For a robot hand's thumb, design the pivot on which it swings across the palm through 57°. It runs in a fixed bronze bush, 6.04 mm in bore and 12 mm long. The thumb's base sits on the bush's upper end and offers a socket 6.02 mm in bore and 10.5 mm deep with a 2 mm cross hole, 3 mm above the bush, square to the plane in which the thumb leans out. A 5 mm thick drive lever hangs below the bush with 0.3 mm of end play, and has a 6.02 mm bore and a 2 mm cross hole at half its thickness, turned 90° to the other.

The drive gives up to 0.6 N·m. A knock of 100 N along the pivot's axis can strike the thumb's tip, 96 mm out. The hand works indoors with little care; 120 pivots are needed a year.

The knock decides the material: 100 N at 96 mm bend the shaft with 9.6 N·m, and on a 6 mm diameter that is about 450 MPa. Quenched and tempered 42CrMo4 bears it; soft steel or 6061 aluminium would bend.

The bar is bought ground to h6, so the running surface needs no further work. It is cut to 27.3 mm, which is the lever's 5, the play's 0.3, the bush's 12 and 10 in the socket. Both ends have a 0.4 mm chamfer to enter their holes.

Two 2 mm holes, reamed in a jig, take the pins that carry the torque. The upper one lies square to the thumb's plane, so its mouths fall where the bending stress is nil. The lower one is beyond the bush and sees hardly more than the drive's torque. Oil keeps off rust.

The part in CadQuery (millimetres):

```python
"""Thumb shaft. Runs in the fixed bush and takes all that bends the thumb.
z points up along the pivot's axis, and the bush's upper end is at z = 41; the thumb leans out in the XZ plane."""

import cadquery as cq

WRIST_TOP = 40
PIN = 2
THUMB_SHAFT, THUMB_BUSH, THUMB_PLAY, THUMB_SOCKET, LEVER_T = 6, (10, 12, 14), 0.3, 10, 5  # the bush's diameter, length and flange, and the shaft's end play in it

TIGHT = PIN
THUMB_FOOT = WRIST_TOP + 1
LEVER_Z = WRIST_TOP + 1 - THUMB_BUSH[1] - THUMB_PLAY - LEVER_T

# across the thumb's shaft
BASE_PIN = cq.Workplane("XZ", origin=(0, 0, THUMB_FOOT + 3)).circle(TIGHT / 2).extrude(5, both=True)
LEVER_PIN = cq.Workplane("YZ", origin=(0, 0, LEVER_Z + LEVER_T / 2)).circle(TIGHT / 2).extrude(5, both=True)

top = THUMB_FOOT + THUMB_SOCKET

result = (
    cq.Workplane("XY", origin=(0, 0, LEVER_Z))
    .circle(THUMB_SHAFT / 2)
    .extrude(top - LEVER_Z)
    .faces("<Z or >Z")
    .edges()
    .chamfer(0.4)
    .cut(BASE_PIN)
    .cut(LEVER_PIN)
)
```
